Four V wheels carry a router's gantry, and each needs a piece that centres it and holds it off its plate; that makes 1,200 a year. Measured from the plate's face, the wheel's middle must run at 12.5 mm. The wheel's inner race is 11.1 mm wide, with a 9.53 mm bore and 19.9 mm outside; beyond that the wheel turns. An M6 screw, tightened to about 8 kN, passes through a 3 mm washer, the race and a 6.6 mm hole in the plate to a locknut. The wheel takes up to 700 N radially and, at its groove's 12.7 mm radius, 350 N along its axle. Wood dust is everywhere.

The screw should clamp the race, not this piece, and the joint must not rock. A headed bush does both; it is turned from 303 stainless bar, which cuts freely and needs no plating on a close fit.

- The head is 12.5 − 11.1 / 2 = 6.95 mm high, which puts the wheel's middle in place.
- It is 16 mm across, inside the race's 19.9 mm, so it never rubs the turning part.
- As a foot, that width keeps the joint shut: 700 N at 12.5 mm and 350 N at 12.7 mm together need about 6 kN of clamping, and the screw gives 8 kN.
- The spigot is 9.5 mm, 0.03 mm under the race's bore, and ends 0.3 mm short of the race's outer face, so the washer bears on the race.
- The bore is 6.2 mm, close round the M6 screw.

The model, in build123d:

```python
"""Wheel bush."""

from collections import namedtuple
from math import dist
from build123d import *

Wheel = namedtuple("Wheel", "d w r bore race bush hole")  # r: to the root of the groove; bush and hole: head and bore of its bush
SIZE_2 = Wheel(30.7, 11.1, 12.7, 9.53, 20, 16, 6.2)
WHEEL_MID = 12.5
BUSH_FLATS = 17
Z = Vector(0, 0, 1)
CUT = Mode.SUBTRACT
SIDES = (-1, 1)


def at(point, z=Z, x=None):
    """A place whose z axis points along z."""
    return Plane(origin=point, z_dir=z, x_dir=x).location


def outline(corners, plane=Plane.XY):
    """A polygon; a third number at a corner is its radius."""
    with BuildSketch(plane) as sketch:
        Polygon(*[c[:2] for c in corners], align=None)
        for radius in {c[2] for c in corners if len(c) > 2}:
            spots = [c[:2] for c in corners if c[2:] == (radius,)]
            fillet([v for v in sketch.vertices() if any(dist((v.X, v.Y), s) < 1e-4 for s in spots)], radius)
    return sketch.sketch


def turned(corners, mode=Mode.ADD):
    revolve(outline(corners, Plane.XZ), Axis.Z, mode=mode)


def block(x0, x1, y0, y1, z0, z1, mode=Mode.ADD):
    with Locations(((x0 + x1) / 2, (y0 + y1) / 2, (z0 + z1) / 2)):
        Box(abs(x1 - x0), abs(y1 - y0), abs(z1 - z0), mode=mode)


def bosses(points, way, d, length, mode=Mode.ADD):
    with Locations(*[at(p, way) for p in points]):
        Cylinder(d / 2, length, align=(Align.CENTER, Align.CENTER, Align.MIN), mode=mode)


def holes(points, way, d, depth):
    bosses(points, way, d, depth, CUT)


def bush_height(size):
    """Of the head on which the wheel's race stands."""
    return WHEEL_MID - size.w / 2


def bush_profile(size):
    seat, head = (size.bore - 0.03) / 2, bush_height(size)
    end = head + size.w - 0.3
    return [(0, 0), (size.bush / 2, 0), (size.bush / 2, head), (seat, head), (seat, end - 0.4), (seat - 0.4, end), (0, end)]


size = SIZE_2
throw = 0

with BuildPart() as piece:
    turned(bush_profile(size))
    holes([(throw, 0, 0)], Z, size.hole, WHEEL_MID + size.w / 2)
    if throw:
        for s in SIDES:
            block(-size.bush, size.bush, s * BUSH_FLATS / 2, s * size.bush, 0, bush_height(size), CUT)

result = piece.part
```
